This floor joins a surveying instrument's turning head to its azimuth bearing (1,500 a year, outdoors); it carries 180 N of lift and may lean 10 seconds of arc a N m. From the axis and its underside, in mm: a bearing sleeve enters a 52 bore from below, with a 69 flange and four M3 screws at radius 31, from 80°; the frame, recessed 139 by 124 from y −55.5 to 68.5 between front and rear lips that end at 0, rests at +3, with M3 threads at x ±20, ±58 and y −52, 65, and 3 mm pins at (−39, −52), (39, 65). A motor plate needs seats at +30 at (−58, 36.6), (−64.9, −13.9), (5.6, 49.3), the last two dowelled; sensor boards need seats at +6.9, radius 47.5, ±9 beside 35° and 215°, under a 79 glass disc at +10.5; a fixed 80 rim ending at −0.8 needs shielding from rain, and a socket housing at x 69.5 needs closing from y 36 to 74, down to −20.

Seats at four heights, a rain lip and stiffness in one piece suggest a casting, and 1,500 a year pays for a die. A380 is cast close to shape. The sleeve's seat underneath is faced first, and the deck stands on it while the bore, pin holes, pads and threads are cut in one set-up, so the motor's seats are true to the bearing's axis.

Lean decides the section. The edge is only 3 mm thick where the frame rests, but the field inside it is 5 mm, with eight ribs that rise another 4.5 mm. They end 1 mm under the glass disc and keep clear of the sensor boards. I estimate about 5 seconds of arc a N m, to be measured.

Three tall posts carry the motor plate and four short ones the boards, all with draft. Underneath, a ring 4 mm deep surrounds the fixed rim with about 1 mm of gap and overlaps it by 3.2 mm: a labyrinth that adds no friction. A 3 mm thick tongue at the edge closes the socket housing. Its top runs on past the deck's edge, from y 68.3 to 73.5, under the frame's rear lip. At height 0 it would touch the lip with no gap. Both faces are as cast, so a high one would hold the frame off its seat at +3. Beyond y 68.3 the tongue's top therefore lies 0.5 mm lower, and sealant fills the gap.

The model, in CadQuery:

```python
"""Deck. Z is the azimuth axis; the underside, from which the brief measures heights, lies at z = 84."""

import math
import cadquery as cq

BASE_D = 80
BEARING_W = 9
CIRCLE_Z = 3.5
CIRCLE_T = 2
CIRCLE_HUB_H = CIRCLE_Z + CIRCLE_T
MODULE = 0.5
WHEEL_TEETH = 176
PINION_TEETH = 20
CENTRES = MODULE * (WHEEL_TEETH + PINION_TEETH) / 2
READER_R = 47.5
READER_HALF = 9
READER_SEAT = -3.6
DECK_Z, DECK_TOP, DECK_FIELD, DECK_RIB_Z, DECK_Y = 84, 87, 89, 93.5, (-55.3, 68.3)
DECK_RIBS = (0, 70, 110, 145, 180, 250, 290, 325)
UPPER_BEARING_Z = 82
AZIMUTH_HUB_Z = UPPER_BEARING_Z + BEARING_W
SLEEVE_PILOT = 52
SLEEVE_SCREW_R = 31
SLEEVE_ANGLES = (80, 170, 260, 350)
DECK_RAILS = (-52, 65)
PIN_D = 3
DECK_SCREWS, DECK_DOWELS = [(x, y) for x in (-58, -20, 20, 58) for y in DECK_RAILS], list(zip((-39, 39), DECK_RAILS))
AZIMUTH_MOTOR_ANGLE, AZIMUTH_READER_ANGLE = 170, 35
PLATE_T, PLATE_OVER_HUB = 4, 21.5
PLATE_POSTS, DOWEL_D, DOWEL_L = [(-26, -14.5), (25, -12.5), (-49.5, 46)], 5, 4  # hollow dowels in the second and third post set the gears' centres
SEAM_X = 69.5
LOBE = [(33, 92), (43, 64), (73, 74), (74.5, 92)]
COARSE = {2.5: 0.45, 3: 0.5}
PAD_STOCK = 0.5  # milled off the top of each post
DRILL_TIP = math.tan(math.radians(20))


def polar(r, angle):
    return (r * math.cos(math.radians(angle)), r * math.sin(math.radians(angle)))


def swung(points, angle):
    c, s = polar(1, angle)
    return [(c * x - s * y, s * x + c * y) for x, y in points]


def drafted(x, y, levels, radius=0):
    """A rectangle carried through levels (height, inset)."""
    sections = []
    for height, inset in levels:
        section = cq.Sketch().rect(x[1] - x[0] - 2 * inset, y[1] - y[0] - 2 * inset)
        if radius:
            section = section.vertices().fillet(radius - inset)
        sections.append(section.moved(cq.Location(cq.Vector((x[0] + x[1]) / 2, (y[0] + y[1]) / 2, height))))
    return cq.Workplane("XY").placeSketch(*sections).loft(ruled=True)


def spun(profile):
    """A body of revolution from (radius, height) points."""
    return cq.Workplane("XZ").polyline(profile).close().revolve(360, (0, 0, 0), (0, 1, 0))


def at_seats(body, seats, z):
    return cq.Workplane("XY", origin=(0, 0, z)).pushPoints(seats).eachpoint(body.val())


def post(d, length, draft):
    """A round boss below its milled seat, d across as cast; it widens by draft degrees a side."""
    slope = math.tan(math.radians(draft))
    bottom = PAD_STOCK - length
    return spun([(0, 0), (d / 2 + PAD_STOCK * slope, 0), (d / 2 + length * slope, bottom), (0, bottom)])


def tapped(d, depth):
    """A tapped hole with its deeper core drilling."""
    core, drilled = (d - COARSE[d]) / 2, depth + 3 * COARSE[d]
    return spun([(0, 0), (d / 2, 0), (d / 2, -depth), (core, -depth), (core, -drilled), (0, -drilled - core * DRILL_TIP)])


def reamed(d, depth, sink):
    """A countersunk, reamed blind hole with its deeper core drilling."""
    r, core, mouth, drilled = d / 2, (d - 0.2) / 2, sink / 2, depth + 0.6
    return spun([(0, 0), (mouth, 0), (r, r - mouth), (r, -depth), (core, -depth), (core, -drilled), (0, -drilled - core * DRILL_TIP)])


PLATE_SEAT_Z = AZIMUTH_HUB_Z + CIRCLE_HUB_H + PLATE_OVER_HUB - PLATE_T
PLATE_SEATS = swung([(u, v - CENTRES) for u, v in PLATE_POSTS], AZIMUTH_MOTOR_ANGLE + 90)
READER_SEAT_Z = AZIMUTH_HUB_Z + CIRCLE_Z + READER_SEAT
READER_SEATS = [p for a in (0, 180) for p in swung([(READER_R, -READER_HALF), (READER_R, READER_HALF)], AZIMUTH_READER_ANGLE + a)]

DECK_X = SEAM_X

deck = drafted((-DECK_X, DECK_X), DECK_Y, [(DECK_Z, 0), (DECK_TOP, 0.15)], 1)
deck = deck.union(spun([(BASE_D / 2 + 0.8, DECK_Z + 1), (BASE_D / 2 + 1.1, DECK_Z - 4), (BASE_D / 2 + 3.2, DECK_Z - 4), (BASE_D / 2 + 3.6, DECK_Z + 1)]))  # labyrinth

# closes the socket's housing
tongue = (
    cq.Workplane("YZ", origin=(60, 0, 0))
    .polyline(LOBE)
    .close()
    .offset2D(-0.3)
    .extrude(15)
    .edges("|X")
    .fillet(3 - 0.3)
    .intersect(drafted((DECK_X - 3, DECK_X), (20, 90), [(60, 0.25), (DECK_Z, 0)]))
)
# lower under the frame's rear lip, with room for sealant
lip = cq.Workplane("XY", origin=(DECK_X - 4, DECK_Y[1], DECK_Z - 0.5)).box(5, 80 - DECK_Y[1], 1.5, centered=False)
deck = deck.union(tongue.cut(lip))

deck = deck.union(at_seats(post(7.6, 29, 1.5), PLATE_SEATS, PLATE_SEAT_Z))
deck = deck.union(at_seats(post(6, READER_SEAT_Z - DECK_TOP + 1, 3), READER_SEATS, READER_SEAT_Z))

# thick and ribbed: the head leans on it by an estimated 5 seconds a N m
field = (-DECK_X + 1.5, DECK_X - 1.5), (DECK_Y[0] + 8.5, DECK_Y[1] - 8.5)
deck = deck.union(drafted(*field, [(DECK_TOP - 0.5, 0), (DECK_FIELD, 0.2)], 2))
rib = drafted((35, 90), (-1.7, 1.7), [(DECK_FIELD - 0.5, 0), (DECK_RIB_Z, 0.3)], 1)
rib_limit = drafted(*field, [(DECK_FIELD - 1, 0.5), (DECK_RIB_Z + 1, 2)])
for a in DECK_RIBS:
    deck = deck.union(rib.rotate((0, 0, 0), (0, 0, 1), a).intersect(rib_limit))

# holes in the posts
deck = deck.cut(at_seats(tapped(3, 9.5), PLATE_SEATS, PLATE_SEAT_Z))
deck = deck.cut(at_seats(reamed(DOWEL_D, DOWEL_L / 2, DOWEL_D + 0.5), PLATE_SEATS[1:], PLATE_SEAT_Z))
deck = deck.cut(at_seats(tapped(2.5, 4.2), READER_SEATS, READER_SEAT_Z))

# bore for the sleeve, chamfered from below
bore_r = SLEEVE_PILOT / 2
deck = deck.cut(spun([(0, DECK_Z), (bore_r + 0.4, DECK_Z), (bore_r, DECK_Z + 0.4), (bore_r, DECK_FIELD), (0, DECK_FIELD)]))

# through holes for screws and pins
deck = (
    deck.copyWorkplane(cq.Workplane("XY", origin=(0, 0, DECK_FIELD)))
    .pushPoints([polar(SLEEVE_SCREW_R, a) for a in SLEEVE_ANGLES])
    .hole(3.4)
    .copyWorkplane(cq.Workplane("XY", origin=(0, 0, DECK_TOP)))
    .pushPoints(DECK_SCREWS)
    .hole(3.2)
    .copyWorkplane(cq.Workplane("XY", origin=(0, 0, DECK_TOP)))
    .pushPoints(DECK_DOWELS)
    .hole(PIN_D)
)

result = deck
```
